- Collects torque from three planet gears and passes it to a sun gear's shank, in a servo gearbox built 300 times a year.
- Datum: the front face, against the sun's teeth; z toward the motor.
- Sun shank: 18.06 mm, z 0–13, case-hardened, to be joined without play.
- Three planet axles, equally spaced at radius 18.9 mm. Each has a 7.01 mm shank, 6 mm long, with a 0.5 mm root radius, and enters from the rear.
- The planets' thrust washers run against the rear face, z 13.5.
- Another carrier surrounds the front: bore 28 mm up to z 6.5, where its end face stands. Beyond that there is 63 mm of room.
- Torque 13.8 N m, peak 21 N m. Each axle is loaded with 240 N, peak 375 N, 6.1 mm behind the rear face.

The surrounding carrier dictates a stepped shape: a 25 mm hub that turns inside its 28 mm bore, then a 52 mm disc starting 1 mm behind its end face. The disc is 6 mm thick, the full length of the axle shanks, and leaves 3.6 mm of rim outside their holes.

Everything is pressed. The bore is reamed to 18 mm through the full 13.5 mm, so the shank grips by 0.06 mm. The axle holes are 6.97 mm, a grip of 0.04 mm, because the overhung load tries to rock each axle. Their countersinks clear the root radii so the shoulders seat flat.

Such grips need a strong hub, hence 42CrMo4. It is turned in two chuckings, and the three axle holes are reamed in one set-up, since their spacing decides how evenly the planets share. Three 10 mm holes lie between them.

CAD program (FreeCAD, mm):

```python
"""Input carrier."""

import math

import FreeCAD as App
import Part
from FreeCAD import Vector

BREAK = 0.3
LEAD_IN = 0.5
TIGHT_PRESS = 0.04
MODULE = 0.6
PLANETS = 3
INPUT_SUN_TEETH = 18
INPUT_PLANET_TEETH = 45
INPUT_ORBIT = MODULE * (INPUT_SUN_TEETH + INPUT_PLANET_TEETH) / 2
PIN_ROOT_R = 0.5
INPUT_PIN_HOLE_D = 6.97
INPUT_PIN_SHANK_D = INPUT_PIN_HOLE_D + TIGHT_PRESS
PLANET_ANGLES = [90 + 360 / PLANETS * k for k in range(PLANETS)]
OUTPUT_SUN_X = 38.5
OUTPUT_SUN_FACE = 19
OUTPUT_SUN_SHANK_D = 18
INPUT_CARRIER_X = OUTPUT_SUN_X + OUTPUT_SUN_FACE
INPUT_CARRIER_HUB_D, INPUT_CARRIER_D, INPUT_DISC_X, INPUT_DISC = 25, 52, 65, 6
CARRIER_HOLE_D = 10


def polar(radius, angle):
    return radius * math.cos(math.radians(angle)), radius * math.sin(math.radians(angle))


def bolt_circle(diameter, count, start=0):
    return [polar(diameter / 2, start + 360 / count * k) for k in range(count)]


CARRIER_HOLES = bolt_circle(2 * INPUT_ORBIT, PLANETS, PLANET_ANGLES[0] + 180 / PLANETS)
INPUT_PIN_HOLES = [polar(INPUT_ORBIT, angle) for angle in PLANET_ANGLES]


def half_section(points):
    corners = [Vector(r, 0, z) for r, z in points]
    return Part.Face(Part.makePolygon(corners + corners[:1]))


INPUT_DISC_Z = INPUT_DISC_X - INPUT_CARRIER_X


def input_carrier_profile():
    end = INPUT_DISC_Z + INPUT_DISC
    hub_r, disc_r, bore_r = INPUT_CARRIER_HUB_D / 2, INPUT_CARRIER_D / 2, OUTPUT_SUN_SHANK_D / 2
    return [
        (bore_r + LEAD_IN, 0),
        (hub_r - LEAD_IN, 0),
        (hub_r, LEAD_IN),
        (hub_r, INPUT_DISC_Z),
        (disc_r - BREAK, INPUT_DISC_Z),
        (disc_r, INPUT_DISC_Z + BREAK),
        (disc_r, end - BREAK),
        (disc_r - BREAK, end),
        (bore_r, end),
        (bore_r, LEAD_IN),
    ]


carrier = half_section(input_carrier_profile()).revolve(Vector(0, 0, 0), Vector(0, 0, 1), 360)

rear = INPUT_DISC_Z + INPUT_DISC
sink_r = INPUT_PIN_SHANK_D / 2 + PIN_ROOT_R
for x, y in INPUT_PIN_HOLES:
    carrier = carrier.cut(Part.makeCylinder(INPUT_PIN_HOLE_D / 2, rear, Vector(x, y, 0)))
    # 90 degree countersink
    carrier = carrier.cut(Part.makeCone(0, sink_r, sink_r, Vector(x, y, rear - sink_r)))
for x, y in CARRIER_HOLES:
    carrier = carrier.cut(Part.makeCylinder(CARRIER_HOLE_D / 2, rear, Vector(x, y, 0)))

result = carrier.removeSplitter()
Part.show(result)
```
